Two stacked metal foils, each 0.12 mm thick and domed 0.8 mm over a 20 mm span, are pushed 0.5 mm down onto a seat ring by a steel stem that turns half a turn as it advances. This piece sits between stem and foils in a 10 mm bore and passes on about 900 N without scratching or creasing the foil; the stem's flat face, 7.6 mm across, stands 4 mm above the dome's crown when the valve is open. The seat ends the stroke, and a hand may then still put 2.5 N m on the stem, whose thread is M8 × 1. No grease is wanted next to the foils, the temperature lies between −26 and 74 °C, and 1,000 pieces are needed a year.

The stem slides on one face while the other rests on thin foil. A metal button would mark the foil, and a soft plastic would creep under the stem, where 900 N on 45 mm² is 20 MPa. A hand's full 2.5 N m on the shut valve makes about 1.9 kN, with friction of 0.15 in the thread and 0.2 on the button, and that is 42 MPa. Polyimide, whose compressive strength is above 100 MPa, bears both and slides dry. It is turned from rod.

It is 4 mm thick, which fills the space between stem and dome, so the stem has no lost motion. At 9.85 mm across it moves freely in the 10 mm bore and stays square to the axis.

The face towards the foil is flat only in the middle. It then falls away by 0.15 mm on a 30 mm radius, so that the dome rolls over it as it flattens and does not crease at an edge. The rim is rounded by 0.3 mm, and the stem side has a 0.5 mm chamfer.

CAD program (FreeCAD, mm):

```python
"""Valve button."""

import math

import FreeCAD as App
import Part
from FreeCAD import Vector

THRUST_D = 10
THRUST_T = 4


def half_section(*corners):
    """Face to revolve, through (diameter, z). A third number rounds that corner, or chamfers it if negative."""
    points = [Vector(c[0] / 2, 0, c[1]) for c in corners]
    edges = []
    start = end = points[0]
    for i, corner in enumerate(corners[1:], 1):
        p = points[i]
        if len(corner) == 2:
            edges.append(Part.LineSegment(end, p).toShape())
            end = p
            continue
        size = corner[2]
        back = (points[i - 1] - p).normalize()
        ahead = (points[(i + 1) % len(points)] - p).normalize()
        half = back.getAngle(ahead) / 2
        setback = size / math.tan(half) if size > 0 else -size
        a, b = p + back * setback, p + ahead * setback
        edges.append(Part.LineSegment(end, a).toShape())
        if size > 0:
            middle = p + (back + ahead).normalize() * (size / math.sin(half) - size)
            edges.append(Part.Arc(a, middle, b).toShape())
        else:
            edges.append(Part.LineSegment(a, b).toShape())
        end = b
    edges.append(Part.LineSegment(end, start).toShape())
    return Part.Face(Part.Wire(edges))


d = THRUST_D - 0.15
# crowned, so that the dome rolls over it
section = half_section((0, 0), (6.4, 0, 30), (d, 0.15, 0.3), (d, THRUST_T, -0.5), (0, THRUST_T))
button = section.revolve(Vector(0, 0, 0), Vector(0, 0, 1), 360)

result = button
Part.show(result)
```
